We need a rocking lever for a toy robot's leg, 150,000 a year. It lifts the leg when a drive stud moves its inner end, and it swings the leg sideways with the same stud.

Put the origin at the hip joint, x outboard. The hip post has a jaw 9.15 mm wide and 5.6 mm across, bored 2.75 mm, with a 2.2 mm mouth facing inboard. The leg has a like jaw at x = 22.5, with a 2.3 mm mouth facing up, 15° toward inboard. Both must go on by hand.

The drive stud is upright, at x = -13.3. Its 3 mm neck is 2.1 mm long between two cones. It moves 4 mm up and down and 4 mm in any level direction, and it enters from the inboard end. The link tilts 17° each way.

A fixed ring, 4.8 mm wide there, lies centred under the hip, its top 4.2 mm below the origin. It bends inboard to both sides, so that 6.3 mm off the middle its inner edge is at x = -5. In a slip the leg carries 3.3 N, upward at x = 22.5. The toy is used indoors.

The jaws want bars to snap on, so the link is a frame: two cheeks 9.4 mm apart, joined by 2.6 mm bars at x = 0 and 22.5. The bars are slightly waisted to match the jaws, so they bear at both ends and the leg doesn't wag.

The inner end is a fork with a 3.15 mm slot, open inboard to take the stud and long enough for its 4 mm travel each way. The fork's plate is 1.8 mm thick in a 2.1 mm neck, which leaves it free to rock between the cones. The tail's underside is cut away toward the tip, because it dips past the fixed ring.

The cheeks are 1.6 x 4.6 mm. At the hip, 3.3 x 22.5 = 74 N mm on a section modulus of 2 x 1.6 x 4.6²/6 = 11.3 mm³ gives 6.6 MPa, low for ABS. A 1.8 mm web stiffens the outer half. The mould parts through the bars and needs no slides.

CAD program (CadQuery, mm):

```python
"""Short lower link."""

import math
import cadquery as cq

DRAFT = 1.0
PIN_DRAFT = 0.6
CLOSE = 0.15  # running fit of the drive stud in the fork, on the diameter
THROW = 4.0  # travel of the drive stud, each way
LINK_L = 22.5
LEVER = -13.3  # from hip to drive stud, negative inboard
BAR_D = 2.6
LINK_IN = 4.7
LINK_OUT = 6.3
LINK_H = 2.3
FORK_T = 1.8
STUD_D = 3.0


def lean(height, draft):
    return abs(height) * math.tan(math.radians(draft))


def slab(profile, height):
    """A profile drawn both ways from the parting at z = 0, with draft on both sides."""
    return profile.extrude(height, taper=DRAFT).mirror("XY", union=True)


def link_frame(length, tail=0.0):
    """Two cheeks and the two bars that snap into hip post and leg core; the link lies along +x."""
    cheek = slab(
        cq.Workplane("XY")
        .center((tail + length) / 2, -(LINK_IN + LINK_OUT) / 2)
        .rect(length - tail, LINK_OUT - LINK_IN),
        LINK_H,
    )
    eyes = (
        cq.Workplane("XZ")
        .workplane(offset=LINK_IN - 0.05)
        .pushPoints([(0, 0), (length, 0)])
        .circle(LINK_H + 0.5)
        .extrude(LINK_OUT - LINK_IN + 0.1)
    )
    frame = cheek.union(eyes).mirror("XZ", union=True)

    # waisted like the jaw, so that it bears at both ends
    reach = LINK_IN + 0.5
    end = BAR_D / 2 + lean(reach, PIN_DRAFT)
    bar = (
        cq.Workplane("XY")
        .polyline([(0, -reach), (end, -reach), (BAR_D / 2, 0), (end, reach), (0, reach)])
        .close()
        .revolve(360, (0, 0, 0), (0, 1, 0))
    )
    return frame.union(bar).union(bar.translate((length, 0, 0)))


length, lever, slot, wide, half = LINK_L, LEVER, (STUD_D + CLOSE) / 2, LINK_IN + 0.5, FORK_T / 2
mouth, closed = lever - THROW - 1.5, lever + THROW + STUD_D / 2 + 0.4


def fork_outline(z):
    """The fork's opening at height z, wider away from the parting."""
    grow = lean(z, DRAFT)
    x, y, r = closed + grow, slot + grow, slot - 0.1 + grow
    return (
        cq.Workplane("XY", origin=(0, 0, z))
        .moveTo(mouth - 0.5, y + 0.6)
        .lineTo(mouth + 0.5, y)
        .lineTo(x - r, y)
        .tangentArcPoint((x, y - r), relative=False)
        .lineTo(x, r - y)
        .tangentArcPoint((x - r, -y), relative=False)
        .lineTo(mouth + 0.5, -y)
        .lineTo(mouth - 0.5, -y - 0.6)
        .close()
        .val()
    )


link = link_frame(length, tail=lever - 1.5)

web_x0, web_x1 = 6.4, length - 4.2
link = link.union(
    slab(cq.Workplane("XY").center((web_x0 + web_x1) / 2, 0).rect(web_x1 - web_x0, 2 * wide), half)
)

tail = (
    cq.Sketch()
    .polygon([
        (-2.9, wide),
        (lever - 1.3, wide),
        (mouth, 3.8),
        (mouth, -3.8),
        (lever - 1.3, -wide),
        (-2.9, -wide),
        (-2.9, wide),
    ])
    .vertices("<X")
    .fillet(1)
)
link = link.union(slab(cq.Workplane("XY").placeSketch(tail), half))

# the tail dips past the fixed ring
link = link.cut(
    cq.Workplane("XZ")
    .polyline([
        (-2, -LINK_H),
        (-4, 0.6 - LINK_H),
        (mouth, -half - 0.1),
        (mouth, -LINK_H - 1),
        (-2, -LINK_H - 1),
    ])
    .close()
    .extrude(7, both=True)
)

# the fork opens inward, to take the stud
fork = cq.Solid.makeLoft([fork_outline(z) for z in (-half - 0.1, 0, half + 0.1)], True)
link = link.cut(cq.Workplane(obj=fork))

result = link
```
